- Turns on a fixed 1.2 mm steel pin in a micro servo. It carries one wheel and drives the next.
- All heights from its lower end. The carried wheel is 0.7 thick and sits at the bottom; its hole has nine tooth spaces of module 0.3, shift +0.5, ending at 3.0 across.
- The driven wheel has 27 teeth, module 0.3, 20 degrees, shift -0.5, at 5.4 centres, between 0.9 and 2.0.
- Thrust faces 2.4 across lie at 0 and 2.25; 0.1 of end play is wanted.
- Stall torque 44 mN m, speed up to 1,930 rpm, both directions, greased. Play here is felt at the horn.
- The shop can hob module 0.3. Quantity 20,000 a year.

At 44 / 1.35 = 33 N on teeth this small, the flanks need a hard skin over a tough core. The pinion is turned and reamed from 16MnCr5 bar, hobbed, case-hardened and ground to length.

It has nine teeth, 3.54 over the tips, with a shift of +0.5 against undercut. The hob runs through the whole length. Over the lowest 0.7 mm the teeth are turned down to 3.01, so the same teeth that drive the next wheel also key the carried one, and the step is its shoulder. A wheel in one piece with the pinion would leave the hob no way out.

The length is 2.15, which gives the 0.1 end play. The bore is 1.21 with a mouth of 1.45, and 0.52 mm of steel remains between it and the tooth roots. Small lead-ins at both ends help the press and the meshing.

CAD program (CadQuery, mm):

```python
"""Second pinion."""

import math
import cadquery as cq


class Stage:
    def __init__(self, module, pinion, wheel, face, shift, dedendum, backlash):
        self.module, self.pinion, self.wheel, self.face = module, pinion, wheel, face
        self.shift, self.dedendum, self.backlash = shift, dedendum, backlash


EDGE_BREAK = 0.1
DECK_Z = 19.9
STAGES = [Stage(0.2, 9, 35, 0.6, 0.45, 1.4, 0.055), Stage(0.2, 10, 44, 0.7, 0.45, 1.4, 0.055),
          Stage(0.3, 9, 27, 1.1, 0.5, 1.25, 0.016), Stage(0.3, 10, 32, 2.3, 0.5, 1.25, 0.012)]
PRESSURE_ANGLE, PINION_ADDENDUM, ROOT_FILLET = 20, 1.4, 0.4  # degrees, and modules
END_PLAY = 0.1
WHEEL_GAP = 0.2
GEAR_BORE, GEAR_MOUTH_D = 1.21, 1.45
PINION_PRESS = 0.01  # on the pinion's stub teeth, which drive the wheel by their flanks
SECOND_GEAR_Z = DECK_Z + WHEEL_GAP
SHORT_LAND_Z = 22.35
SECOND_PINION_L = SHORT_LAND_Z - END_PLAY - SECOND_GEAR_Z


def polar(radius, angle):
    return radius * math.cos(math.radians(angle)), radius * math.sin(math.radians(angle))


def gear_outline(module, teeth, shift, tip_d, dedendum, thinning):
    """Involute spur gear with filleted roots, one tooth on +x."""
    pressure, step = math.radians(PRESSURE_ANGLE), 360 / teeth
    pitch, tip = module * teeth / 2, tip_d / 2
    base, root = pitch * math.cos(pressure), pitch - module * (dedendum - shift)
    foot = root + module * ROOT_FILLET
    start = base + 0.005  # a radial line joins the involute to the foot
    thickness = module * (math.pi / 2 + 2 * shift * math.tan(pressure)) - thinning

    def involute(r):
        angle = math.acos(base / r)
        return math.tan(angle) - angle

    def half(r):
        return math.degrees(thickness / (2 * pitch) + involute(pitch) - involute(r))

    # root fillet, tangent to the radial line and to the root circle
    fillet = (foot ** 2 - root ** 2) / (2 * root)
    root_start = half(start) + math.degrees(math.atan2(fillet, foot))
    centre = polar(root + fillet, root_start)
    to_middle = polar(fillet, 225 + (root_start + half(start)) / 2)
    x, y = centre[0] + to_middle[0], centre[1] + to_middle[1]
    middle_r, middle_angle = math.hypot(x, y), math.degrees(math.atan2(y, x))

    radii = [start + (tip - start) * (k / 6) ** 2 for k in range(7)]
    outline = cq.Workplane("XY").moveTo(*polar(root, -root_start))
    for k in range(teeth):
        axis = k * step
        rising = [polar(r, axis - half(r)) for r in radii]
        falling = [polar(r, axis + half(r)) for r in reversed(radii)]
        outline = (
            outline
            .threePointArc(polar(middle_r, axis - middle_angle), polar(foot, axis - half(start)))
            .lineTo(*rising[0])
            .spline(rising[1:], includeCurrent=True)
            .threePointArc(polar(tip, axis), falling[0])
            .spline(falling[1:], includeCurrent=True)
            .lineTo(*polar(foot, axis + half(start)))
            .threePointArc(polar(middle_r, axis + middle_angle), polar(root, axis + root_start))
            .threePointArc(polar(root, axis + step / 2), polar(root, axis + step - root_start))
        )
    return outline.close()


def pinion_tip_d(stage):
    return stage.module * (stage.pinion + 2 * PINION_ADDENDUM)


def stub_d(stage):
    """The end of a hobbed pinion is turned down to stub teeth, which are pressed into its wheel."""
    return stage.module * (stage.pinion + 1) + PINION_PRESS


def pinion_outline(stage):
    return gear_outline(stage.module, stage.pinion, stage.shift, pinion_tip_d(stage), stage.dedendum, 0)


stage = STAGES[2]
length = SECOND_PINION_L
stub_length = STAGES[1].face

outline, stub, tip = pinion_outline(stage), stub_d(stage) / 2, pinion_tip_d(stage) / 2
turning = (
    cq.Workplane("XZ")
    .polyline([(stub - EDGE_BREAK, 0), (tip + 1, 0), (tip + 1, stub_length), (stub, stub_length), (stub, EDGE_BREAK)])
    .close()
    .moveTo(tip, length).polygon(4, 2 * EDGE_BREAK)  # lead-in on the teeth
    .revolve(360, (0, 0), (0, 1))
)
pinion = (
    outline.extrude(length)
    .cut(turning)
    .faces("<Z").workplane(origin=(0, 0, 0))
    .cskHole(GEAR_BORE, GEAR_MOUTH_D, 90)
)

result = pinion
```
